Each hand lever of a zero-turn mower moves its pump through a push-pull rod, so 6,000 rods are needed a year. The rod links two bought angle ball joints whose ball centres are 625 mm apart in neutral. Their sockets have M8 threads 14 mm deep, with mouths 30 mm from the ball centre; the lower socket is threaded left-hand. An M8 jam nut, 6.8 mm high, locks the rod against each socket; the lower nut is left-hand too. A hard pull or push on the lever puts 400 N into the rod. A mechanic must be able to set neutral finely with both ends connected, reaching the rod near one end. The place is wet and dusty.

Opposite threads turn the rod into its own adjuster: right-hand above, left-hand below. With the jam nuts slackened, one turn changes the length by 2 × 1.25 = 2.5 mm without undoing a joint; tightened again, they keep the rod from turning by itself. A 3 mm cross hole, 60 mm from one end, takes a pin to turn it by.

Buckling sets the diameter. Over 625 mm an 8 mm steel rod buckles at about 1,070 N, 2.7 times the load; a 6 mm rod would give way at about 340 N. Eight millimetres also lets the M8 threads be made straight on the bar.

The rod is 587 mm long, so each end enters its socket by 11 mm and has 3 mm of thread depth to spare. It is S355 bar, cut, threaded, drilled and zinc-plated; paint would clog the threads.

CAD program (OpenSCAD, mm):

```openscad
// Control rod. The origin is at mid-length and Z points down the rod: the end near the cross hole is the upper one, with the right-hand thread.

$fn = 96;

PUMP_Y = 150;
TRUNNION = [PUMP_Y, 290];
PUMP_ARM = 55;  // the swash plate's arm swings 20 degrees ahead
LEVER_AXIS = [33, 915];
CRANK_L = 75;
BALL_SHANK = 30;
ROD_TOP = LEVER_AXIS + [CRANK_L, 0];
ROD_FOOT = TRUNNION - [PUMP_ARM, 0];
ROD_L = round(norm(ROD_TOP - ROD_FOOT)) - 2 * (BALL_SHANK - 11);
TOMMY_D = 3;
TOMMY_AT = 60;

module tommy_hole() {
    translate([0, 0, TOMMY_AT - ROD_L / 2])
        rotate([0, 90, 0])
            cylinder(h = 10, d = TOMMY_D, center = true);
}

difference() {
    cylinder(h = ROD_L, r = 4, center = true);
    tommy_hole();
}
```
